400 pins a year are needed for the rod ends of hydraulic cylinders on a lift truck, four to a truck.

- Three of the four join a rod eye, 32 mm wide, to two steel lugs of 12 mm whose inner faces stand 34 mm apart. All holes are reamed to 20 mm.
- The cylinder has a 50 mm bore, and its relief valve opens at 140 bar: 27.5 kN, pushing.
- The joint rocks by a few degrees.
- The fourth carries a light hose pulley, 33 mm wide, between two lugs of the same size.
- The pin goes in from one side by hand, must not work out, and has to come out again for service without cutting or pressing.
- Indoor use, with some oil about.

Bending decides this pin. Half the force, 13.75 kN, acts in each lug, 15 mm outside the middle of the half eye that it balances. That makes 206 N m on 756 mm³, or 273 MPa. Shear is only 27.5 kN / 613 mm² = 45 MPa. Plain carbon bar would have little in hand for shocks, so the pin is turned from 42CrMo4 that comes tempered, and is then blackened.

The shank is 19.75 mm, which slides by hand into three reamed holes that may not line up exactly. A head of 27 x 4 mm stops it at one side. At the other, a groove of 15 mm diameter takes a standard spring clip 1.5 mm thick. The groove runs from 58.4 to 60 mm from the head, so the pin has 0.5 mm of end play over the lugs' 58 mm and the clip's 1.5 mm. A chamfer on the tip leads it in.

CAD program (CadQuery, mm):

```python
"""Rod pin."""

import cadquery as cq

PIN_D = 20
ROD_GRIP = 58


def turned(profile):
    """Revolves corners (diameter, z) about z."""
    return (
        cq.Workplane("XZ")
        .polyline([(d / 2, z) for d, z in profile])
        .close()
        .revolve(360, (0, 0), (0, 1))
    )


CLIPS = {20: (15, 29, 1.5), 25: (19, 37, 1.75)}  # DIN 6799 by pin: groove, outside, thickness
d = PIN_D
grip = ROD_GRIP
play = 0.25

groove, _, t = CLIPS[d]
shank, seat = d - play, grip + 0.4
result = turned([
    (0, -4),
    (d + 6, -4),
    (d + 7, -3.5),
    (d + 7, 0),
    (shank, 0),
    (shank, seat),
    (groove, seat),
    (groove, seat + t + 0.1),
    (shank, seat + t + 0.1),
    (shank, seat + 4),
    (shank - 2, seat + 5),
    (0, seat + 5),
])
```
